- A spin coater senses its shut lid with a reed switch in the body's rim and a magnet in the lid's rim above it. This plug closes the hole over each of them.
- Both holes are 6 mm in diameter, in polypropylene. From the rim's face to the switch or magnet there are 3 mm.
- The two rims lie on each other when the lid is shut, so nothing may stand out.
- The magnet must work the switch through both plugs.
- In the lid the hole opens downward, and the plug also keeps the magnet from falling out.
- Photoresist, acetone and isopropanol wet the rims and must not reach the metal or the leads.
- Two per machine, 800 a year.

The plug must seal a 6 mm hole against solvents and stay in it upside down, without a head. It is turned from polypropylene, which resists acetone and expands like the rims around it, so the fit doesn't loosen with temperature.

It is 6.09 mm in diameter, 0.09 mm more than the hole. The first 1 mm below the face is a plain sealing land. Behind it a neck, 0.6 mm long and 5.49 mm in diameter, leaves a second ridge with a square edge that resists being drawn out. The last 1 mm tapers to 5.49 mm, so the plug starts in the hole by hand before it is pressed.

At 3 mm long it ends flush with the rim and rests on the switch or magnet. Two plugs face to face put 6 mm of plastic between magnet and switch, and plastic doesn't disturb the field.

The model, in CadQuery:

```python
"""Sensor plug."""

import cadquery as cq

SWITCH_D = 6
PLUG_H = 3
PLUG_BARB_L, PLUG_NECK_L, PLUG_BARB = 1.4, 0.6, 0.3
PLUG_PRESS = 0.09

d = SWITCH_D

r, barb = (d + PLUG_PRESS) / 2, PLUG_BARB_L - PLUG_H
plug = (
    cq.Workplane("XZ")
    .polyline([(0, 0), (r, 0), (r, barb + PLUG_NECK_L), (r - PLUG_BARB, barb + PLUG_NECK_L), (r - PLUG_BARB, barb), (r, barb),
               (r, 1 - PLUG_H), (r - PLUG_BARB, -PLUG_H), (0, -PLUG_H)])
    .close()
    .revolve(360, (0, 0, 0), (0, 1, 0))
)

result = plug
```
